Three cameras inside a tilting ball need one common base that holds them in line and takes their heat to the ball's metal back. One per aircraft, 200 a year.

Datum: the ball's axis seen from behind; x to the left, y down. The base's front face rests on plastic bosses at (±33.6, ±33.6) and (0, ±45.5), for 2.9 mm screws. The metal back presses on its rear face at the last two, 2.5 mm behind the front face.

Cameras, on the front face, with M2 threads:
- zoom, 7 W: (−1, 30.5), (25, 30.5); its lead plugs in from behind at (12, 31)
- thermal, 1 W: (−7, −30), (11, −30)
- rangefinder, 1 W: (−26.5, 27), (−12.5, 27)

Behind it a circuit board stands on two M2.5 studs at (±25, 0). Leads pass front to rear at x ±31 to ±35, y −11 to −21. The opening is 104.8 mm across, with flats 90 apart. Dry inside; landings reach 62 m/s².

All faces are parallel, so a flat plate will do: 2.5 mm 6061-T6, laser-cut, drilled, tapped and anodised. Aluminium serves the heat. The zoom camera's 7 W has about 28 mm to go to the lower boss, through some 47 × 2.5 mm of metal; at 167 W/m·K that costs about 10 K.

The outline is a disc of 104 mm, cut to 80 mm across, which drops into the opening with its flats well clear. Six 3.2 mm holes take the fixing screws.

A notch in each side, 16 mm high, lets the leads pass without threading them through a hole. Each camera has a slot between its two screws; the zoom camera's lead plugs in through its own. The M2 holes are 2.4 mm, so each camera can be slid 0.2 mm either way and its picture turned level before its screws are tightened. That doesn't change where it points: its seat on the plate's flat face sets that. The board's studs screw into M2.5 threads in the plate.

The part in build123d (millimetres):

```python
"""Optical bench."""

import math
from build123d import *

def sin(angle):
    return math.sin(math.radians(angle))


def cos(angle):
    return math.cos(math.radians(angle))


def both(*points):
    """The points and their mirror images across x = 0."""
    return [(side * p[0], *p[1:]) for p in points for side in (1, -1)]


def ring(radius, count, first=0):
    return [(radius * cos(first + 360 * k / count), radius * sin(first + 360 * k / count)) for k in range(count)]


CLEAR = {2: 2.4, 2.5: 2.9, 3: 3.4, 4: 4.5, 5: 5.5}  # ISO 273 medium
BENCH_T, BENCH_SCREWS, BACK_SCREWS = 2.5, ring(47.5, 4, 45), ring(45.5, 2, 90)
SERVO_SCREWS = both((25, 0))
CUT = Mode.SUBTRACT


def rods(points, diameter, z0, z1, plane=Plane.XY):
    """Cylinders square to a plane, for bosses and holes."""
    with BuildPart() as part:
        with BuildSketch(plane.offset(z0)):
            with Locations(*points):
                Circle(diameter / 2)
        extrude(amount=z1 - z0)
    return part.part


SENSORS = {"Zoom": (12, -18, 34, 33, 46, 30, 17), "Thermal": (2, 21, 26, 26, 34, 24, 28), "Ranger": (-19.5, -19, 22, 24, 44, 18, 20)}
SENSOR_SCREWS = {name: [(x + side * (width / 2 - 4), -z - math.copysign(height / 2 - 4, z)) for side in (1, -1)] for name, (x, z, width, height, *_) in SENSORS.items()}

with BuildPart() as part:
    with BuildSketch():
        Circle(52)
        Rectangle(80, 110, mode=Mode.INTERSECT)
        with Locations(*both((34, -14))):
            RectangleRounded(24, 16, 4, mode=CUT)  # cable way
        for name, screws in SENSOR_SCREWS.items():
            with Locations((SENSORS[name][0], screws[0][1])):
                RectangleRounded(SENSORS[name][2] - 14, 9, 2, mode=CUT)
    extrude(amount=BENCH_T)
    add([rods([*BENCH_SCREWS, *BACK_SCREWS], 3.2, 0, BENCH_T), rods(SERVO_SCREWS, 2.5, 0, BENCH_T), rods(sum(SENSOR_SCREWS.values(), []), CLEAR[2], 0, BENCH_T)], mode=CUT)

result = part.part
```
